A toy's legs may be held while its motor runs, so the last gear has to slip on its shaft at about 35 mN m. The shaft is hexagonal, 2.5 mm across flats. Distances run along it from the face of an acetal ring keyed to it. Six radial V ridges stand 0.5 mm out of that face, with 45 degree flanks and a flat crest 0.4 mm wide, between radii of 3 and 5.2 mm. A coil spring, 3.3 mm inside and 4.1 mm outside, is backed at 12.4 mm, and must be 8 mm long when the gear is seated. The driving pinion is acetal, with 10 teeth of module 0.5 shifted +0.3, at 12.5 mm centres, turning four times as fast; it reaches from -0.5 to 3.7 mm. There a wheel begins that comes within 3.15 mm of the shaft's axis. Make 100,000 a year.

Gear and clutch half become one moulding. The ratio gives 40 teeth, shifted by -0.3 to suit the pinion at standard centres.

Six V grooves in one face, 0.02 mm deeper than the ridges, let the gear seat fully. To slip, it climbs 0.5 mm. With a rim 2.2 mm wide it then ends at 2.7 mm, still in mesh and 1 mm short of the next wheel.

A hub carries the spring. It ends at 4.4 mm, which leaves the spring its 8 mm. At 5.2 mm across, it seats the whole coil and still passes the neighbouring wheel by about half a millimetre. The bore is round, 3.04 mm, against 2.89 mm over the shaft's corners, so the gear turns freely when it slips and can slide. Hub and rim together give it 4.4 mm of guidance.

Nylon suits both acetal mates. Teeth and grooves form in the same mould half, so they stay true to each other.

The part in FreeCAD (millimetres):

```python
"""Output gear, on the x axis. The ring's face, from which the brief measures, lies at x = -4.9; distances from it run toward +x."""

import math
import FreeCAD as App
import Part
from FreeCAD import Vector

DRAFT = 1
CRANK = (43, 47)
MODULE, PRESSURE, SHIFT, BACKLASH = 0.5, 20, 0.3, 0.05
PINION_TEETH = 10
MIDDLE_TEETH = 36
OUTPUT_TEETH = 40
CROWN = (23, 55)
OUTPUT_WHEEL = (-4.9, -2.7)
OUTPUT_HUB_D = 5.2  # the clutch spring's seat
SHAFT_AF = 2.5
CLUTCH_D, CLUTCH_RIDGES, CLUTCH_RIDGE, SPRING_SEAT = 11, 6, 0.5, -0.5
X_AXIS = Vector(1, 0, 0)


def tan(degrees):
    return math.tan(math.radians(degrees))


def polar(radius, degrees, centre=(0, 0)):
    return centre[0] + radius * math.cos(math.radians(degrees)), centre[1] + radius * math.sin(math.radians(degrees))


def bearing(a, b):
    return math.degrees(math.atan2(b[1] - a[1], b[0] - a[0]))


FIRST_CENTRES, LAST_CENTRES = (MODULE * (PINION_TEETH + teeth) / 2 for teeth in (MIDDLE_TEETH, OUTPUT_TEETH))
SPAN = math.dist(CROWN, CRANK)
MIDDLE = polar(FIRST_CENTRES, bearing(CROWN, CRANK) - math.degrees(math.acos((FIRST_CENTRES ** 2 + SPAN ** 2 - LAST_CENTRES ** 2) / (2 * FIRST_CENTRES * SPAN))), CROWN)


def teeth(count, shift, turn=0.0):
    """An involute gear with a tooth at this angle."""
    pitch, pressure = MODULE * count / 2, math.radians(PRESSURE)
    base, root, tip = pitch * math.cos(pressure), pitch + MODULE * (shift - 1.25), pitch + MODULE * (shift + 1)
    involute = lambda angle: math.tan(angle) - angle
    half = lambda r: math.degrees((math.pi / 2 + 2 * shift * math.tan(pressure) - BACKLASH / MODULE) / count + involute(pressure) - involute(math.acos(min(1, base / r))))
    point = lambda r, angle: Vector(OUTPUT_WHEEL[0], *polar(r, angle))
    start, edges = max(base, root), []
    for k in range(count):
        at = turn + 360 * k / count
        rise, fall = ([point(r, at + side * half(r)) for r in (start, (start + tip) / 2, tip)] for side in (-1, 1))
        feet = [point(root, angle) for angle in (at - half(start), at + half(start), at + 360 / count - half(start))]
        if root < base:
            edges.append(Part.LineSegment(feet[0], rise[0]).toShape())
        edges.append(Part.Arc(*rise).toShape())
        edges.append(Part.LineSegment(rise[2], fall[2]).toShape())
        edges.append(Part.Arc(fall[2], fall[1], fall[0]).toShape())
        if root < base:
            edges.append(Part.LineSegment(fall[0], feet[1]).toShape())
        edges.append(Part.LineSegment(feet[1], feet[2]).toShape())
    return Part.Face(Part.Wire(edges))


def clutch_ridges(grow=0.0):
    """V ridges with flanks of 45 degrees, on the face where ring and output gear meet."""
    face, high = OUTPUT_WHEEL[0], CLUTCH_RIDGE + grow
    start, end = 3 - 4 * grow, CLUTCH_D / 2 - 0.3 + 4 * grow
    corners = [(face, -high - 0.2), (face + high, -0.2), (face + high, 0.2), (face, high + 0.2)]
    points = [Vector(x, start, z) for x, z in corners]
    ridge = Part.Face(Part.makePolygon(points + points[:1])).extrude(Vector(0, end - start, 0))
    return [ridge.rotated(Vector(0, 0, 0), X_AXIS, 360 * k / CLUTCH_RIDGES) for k in range(CLUTCH_RIDGES)]


wheel = teeth(OUTPUT_TEETH, -SHIFT, bearing(CRANK, MIDDLE) + 180 / OUTPUT_TEETH).extrude(Vector(OUTPUT_WHEEL[1] - OUTPUT_WHEEL[0], 0, 0))

hub_length = SPRING_SEAT - OUTPUT_WHEEL[1]
hub = Part.makeCone(OUTPUT_HUB_D / 2 + tan(DRAFT) * hub_length, OUTPUT_HUB_D / 2, hub_length, Vector(OUTPUT_WHEEL[1], 0, 0), X_AXIS)

bore_d = 2 * SHAFT_AF / math.sqrt(3) + 0.15
bore = Part.makeCylinder(bore_d / 2, SPRING_SEAT - OUTPUT_WHEEL[0], Vector(OUTPUT_WHEEL[0], 0, 0), X_AXIS)

gear = wheel.fuse(hub).removeSplitter().cut(bore)
for ridge in clutch_ridges(0.02):
    gear = gear.cut(ridge)

result = gear.removeSplitter()
Part.show(result)
```
